This part clamps the rear of a transformer core's upper yoke and carries the rear of the steel terminal plate above it.

Heights are from the cabinet base, x from the core's centre line (right positive, seen from the front), y rearward from the core's middle.

- Core: 168 mm wide, rear face at y 36, yoke from 115 to 143 mm high. A coil flange lies below 114.6 mm.
- Core bolts: M6 at x ±72, 129 mm high, in 7.6 mm sleeves that pass through.
- Plate: underside at 146 mm. M4 screws come down through it at x ±78, y 47.
- A terminal block hangs through the plate within x ±14, behind y 40, down to 136 mm.
- An M6 earth stud is pressed in at x 50, 129 mm high.
- Stay short of y 60, where a screwdriver passes.

A 100 N push on the plate's earth screw puts 87 N on the right-hand M4 point. Air 40 °C; 2,000 a year, with no press for large sheet.

The plate needs support at its corners, while the terminal block needs the middle open. A flange bent out along the whole width would run into the block. So only a 12 mm lug is bent out at each end, and between them the upright leg's top edge carries the plate at the same height.

The sheet is 2 mm DC01 steel, laser cut, bent and zinc plated, so no press tool is needed. The leg is 30 mm high and ends 1.4 mm above the coil flange. Its 8 mm holes pass the bolt sleeves, and a 6 mm hole takes the earth stud.

Each lug is tapped M4, so no nut has to be held under the plate. The right-hand lug sees 87 N at 11 mm from the core's face, 957 N·mm. Over 12 × 2² / 6 = 8 mm³ that is 120 MPa, against at least 140 MPa yield.

Reliefs 2 mm wide and 5 mm deep run 1 mm past the bend's 4 mm outer radius, so the sheet does not tear beside the lugs.

CAD program (build123d, mm):

```python
"""Rear clamp, drawn upside down: z runs down from the plate's underside, 146 mm high, and y runs forward from the core's rear face."""

from build123d import *

CORE_W, CORE_LIFT = 168, 3
STACK = 72
LIMB = CORE_W / 6
WINDOW_H = CORE_W / 2
CORE_H = WINDOW_H + 2 * LIMB
CORE_Z = CORE_LIFT + CORE_H / 2
BOLT_X = 72
BOLT_Z = (CORE_H - LIMB) / 2
CORE_HOLE = 8
SHEET, BEND_R = 2, 2
CLAMP_H, CLAMP_TOP, LUG_W = 30, 146, 12
RELIEF_W, RELIEF_H, STUD_X = 2, 5, 50
CLAMP_BOLT = CLAMP_TOP - CORE_Z - BOLT_Z
PLATE_D = 116
PLATE_CHAMFER = 6
CLAMP_REACH = (PLATE_D - STACK) / 2
CORNER_X = 78
CORNER_Y = 47
M4 = 4
M6 = 6
ON_FLOOR = (Align.CENTER, Align.CENTER, Align.MIN)


def corner(sketch, x, y):
    return sketch.vertices().sort_by_distance((x, y, 0))[0]


def angle(leg, flange, width, t, radius):
    """Sheet bent square: heel on the x axis, leg up, flange toward -y."""
    with BuildPart() as bent:
        with BuildSketch(Plane.YZ) as section:
            Polygon((0, 0), (0, leg), (-t, leg), (-t, t), (-flange, t), (-flange, 0), align=None)
            fillet(corner(section, -t, t), radius)
            fillet(corner(section, 0, 0), radius + t)
        extrude(amount=width / 2, both=True)
    return bent.part


def core_angle(leg, flange, bevel, bolt, holes):
    with BuildPart() as bracket:
        add(angle(leg, flange, CORE_W, SHEET, BEND_R))
        chamfer(bracket.edges().filter_by(Axis.Z).group_by(Axis.Y)[0], bevel)
        with BuildSketch(Plane.XZ):
            with Locations((0, bolt)), GridLocations(2 * BOLT_X / (holes - 1), 0, holes, 1):
                Circle(CORE_HOLE / 2)
        extrude(amount=SHEET, mode=Mode.SUBTRACT)
    return bracket.part


def make_front_clamp():
    """A tapped lug is bent out at each end; between the lugs the top plate lies on the clamp's edge."""
    between = CORE_W - 2 * LUG_W
    with BuildPart() as clamp:
        add(core_angle(CLAMP_H, CLAMP_REACH, PLATE_CHAMFER, CLAMP_BOLT, 2))
        Box(between, PLATE_D, RELIEF_H, align=ON_FLOOR, mode=Mode.SUBTRACT)
        with Locations((0, -SHEET / 2)):
            Box(between - 2 * RELIEF_W, SHEET, RELIEF_H, align=ON_FLOOR)
        with Locations((0, STACK / 2 - CORNER_Y)), GridLocations(2 * CORNER_X, 0, 2, 1):
            Hole(M4 / 2)
    return clamp.part


with BuildPart() as clamp:
    add(make_front_clamp())
    with Locations(Plane.XZ * Pos(STUD_X, CLAMP_BOLT)):
        Hole(M6 / 2)  # for the earth lead's stud

result = clamp.part
```
